Loose half of a clamp that holds a plasma torch on a cutting tractor.

Datum: torch axis upright; x points toward the fixed half.
- Grips barrels from 30 to 35 mm across, mostly 34 mm.
- The fixed half starts at x = +4.
- Hinge: a link 6 mm thick, on a 5 mm pin at x = -13, y = +30.
- Closing: an M6 eye bolt, pivoted on the fixed half, swings in sideways at y = -30. Its wing nut has a 12 mm foot, and the thread ends at x = -42.
- The wing nut, tightened by hand, pulls with about 800 N.
- The torch must come out sideways without the nut being taken off its bolt.
- Sparks and radiant heat from the cut.
- One per machine, 3,000 a year.

The jaw is a beam, held at y = ±30 and pressed by the torch in the middle: 800 x 30 = 24,000 N mm. Behind the bore the section is 9 mm thick and 32 mm high, so the stress is 24,000 / 432 = 56 MPa. A356, gravity die-cast, takes that and needs little machining. It is tumbled and painted.

- The bore is 34 mm, to fit the usual torch all round. Other sizes touch it along lines.
- The jaw starts at x = -4, so 8 mm stays open between the halves to close on thinner barrels.
- A prong on each side reaches out to y = ±38, with a 7 mm slot milled through it. One slot takes the link, and its prong is drilled for the hinge pin. The other is open at its end, so the eye bolt swings out once the nut is eased.
- The outer faces are drafted both ways from mid-height, where the die parts.

CAD program (build123d, mm):

```python
"""Clamp jaw."""

from collections import namedtuple
from math import radians, tan
from build123d import *

UP = (0, 0, 1)
DOWN = (0, 0, -1)
SIDES = (-1, 1)
PITCH = {2: 0.4, 3: 0.5, 4: 0.7, 5: 0.8, 6: 1, 8: 1.25, 10: 0.75, 12: 0.75, 14: 1, 16: 1, 26: 1.5}
LEAD_IN = 0.4
POURED = 1.1
DRAFT = 1.5
Drilling = namedtuple("Drilling", "at along d depth tap ream seat sink", defaults=(0, 0, None, 0))


def both_sides(half):
    """A plan outline from its far half."""
    return [*half, *[(x, -y, *radius) for x, y, *radius in reversed(half)]]


def oblong(x0, x1, half_width, radius):
    return both_sides([(x0, half_width, radius), (x1, half_width, radius)])


JAW_GAP, JAW_BACK, JAW_HALF, JAW_H = 4, 26, 22, 16  # closes on barrels of 30 to 35
PRONG_X, PRONG_T, PRONG_REACH, PRONG_H, PRONG_SLOT, PRONG_PIN = 13, 13, 38, 14, 7, 30
HINGE_PIN = 5
HEAD_D = 34


def prong_holes(x, sides):
    return [Drilling((x, side * PRONG_PIN, PRONG_H), DOWN, HINGE_PIN, 2 * PRONG_H + 1) for side in sides]


def outline(corners, plane=Plane.XY):
    """A sketch through corners (u, v) or (u, v, radius)."""
    points = [corner[:2] for corner in corners]
    clockwise = sum(a[0] * b[1] - a[1] * b[0] for a, b in zip(points, points[1:] + points[:1])) < 0
    with BuildSketch(plane) as sketch:
        Polygon(*points[::-1 if clockwise else 1], align=None)
        for u, v, *radius in corners:
            if any(radius):
                fillet(sketch.vertices().sort_by_distance((u, v, 0))[0], radius[0])
    return sketch.sketch


def drafted(corners, plane, height, taper=DRAFT, mode=Mode.ADD):
    """An outline extruded with draft; a negative height goes below the plane."""
    with BuildPart() as prism:
        extrude(outline(corners), abs(height))
        draft(prism.faces().filter_by(Plane.XY, reverse=True), Plane.XY, taper)
        if height < 0:
            mirror(about=Plane.XY, mode=Mode.REPLACE)
    add(prism.part.moved(plane.location), mode=mode)


def parted(corners, half, plane=Plane.XZ):
    """An outline on a die's parting plane, drafted away from it both ways."""
    for side in SIDES:
        drafted(corners, plane, side * half)


def turned(outside, inside=None, at=(0, 0, 0), along=UP, mode=Mode.ADD):
    """A revolve of outlines (diameter, z[, radius]); without inside it is solid."""
    inside = inside or [(0, z) for d, z, *_ in (outside[0], outside[-1]) if d]
    frame = Plane(at, z_dir=along)
    corners = [(d / 2, *rest) for d, *rest in [*outside, *reversed(inside)]]
    return revolve(outline(corners, Plane(at, x_dir=frame.x_dir, z_dir=-frame.y_dir)), Axis(at, along), mode=mode)


def bore(at, along, d, depth, lead_in=LEAD_IN):
    mouth = [(d + 2 * lead_in, 0), (d, lead_in)] if lead_in else [(d, 0)]
    turned([*mouth, (d, depth)], None, at, along, Mode.SUBTRACT)


def block(x, y, z, mode=Mode.ADD):
    """A box between the limits x, y and z."""
    with Locations((min(x), min(y), min(z))):
        Box(abs(x[1] - x[0]), abs(y[1] - y[0]), abs(z[1] - z[0]), align=Align.MIN, mode=mode)


def span(size):
    return (-size / 2, size / 2)


def drill_size(hole):
    return hole.d - PITCH[hole.d] if hole.tap else round(hole.d - (0.25 if hole.d > 13 else 0.2), 2 if hole.d > 13 else 1) if hole.ream else hole.d


def drilled(*holes, flat=False):
    cuts = []
    for hole in holes:
        core, sized = drill_size(hole), hole.tap or hole.ream
        sink = hole.sink or (hole.d + 2 * LEAD_IN if sized else 0)
        if hole.seat:
            profile = [(hole.seat[0], 0), hole.seat, (hole.d, hole.seat[1])]
        else:
            profile = [(sink, 0), (hole.d, (sink - hole.d) / 2)] if sink else [(hole.d, 0)]
        if sized:
            profile += [(hole.d, sized), (core, sized)]
        profile += [(core, hole.depth), (0, hole.depth + (0 if flat else 0.3 * core))]
        cuts.append(turned(profile, None, hole.at, hole.along, Mode.PRIVATE))
    add(cuts, mode=Mode.SUBTRACT)


def waisted(at, along, d, half):
    """The core of a bore that is drawn from both ends."""
    turned([(d - 2 * POURED, -half), (d - 2 * POURED - 2 * half * tan(radians(DRAFT)), 0), (d - 2 * POURED, half)], None, at, along, Mode.SUBTRACT)


def jaw(way):
    """One half of the torch clamp as cast, with a prong at each side; way is 1 behind the torch, -1 before it."""
    parted([(way * x, *rest) for x, *rest in both_sides([(JAW_GAP, JAW_HALF, 1.5), (JAW_BACK, JAW_HALF - 4, 4)])], JAW_H, Plane.XY)
    parted(oblong(way * PRONG_X - PRONG_T / 2, way * PRONG_X + PRONG_T / 2, PRONG_REACH, 2), PRONG_H, Plane.XY)


def jaw_machining():
    bore((0, 0, JAW_H), DOWN, HEAD_D, 2 * JAW_H, 0)
    for side in SIDES:
        block(span(2 * JAW_BACK), (side * (JAW_HALF + 0.5), side * PRONG_REACH), span(PRONG_SLOT), Mode.SUBTRACT)


JAW_PIN_HOLES = prong_holes(-PRONG_X, [1])


def jaw_casting():
    with BuildPart() as cap:
        jaw(-1)
        waisted((0, 0, 0), UP, HEAD_D, JAW_H)
    return cap.part


with BuildPart() as cap:
    add(jaw_casting())
    jaw_machining()
    drilled(*JAW_PIN_HOLES)

result = cap.part
```
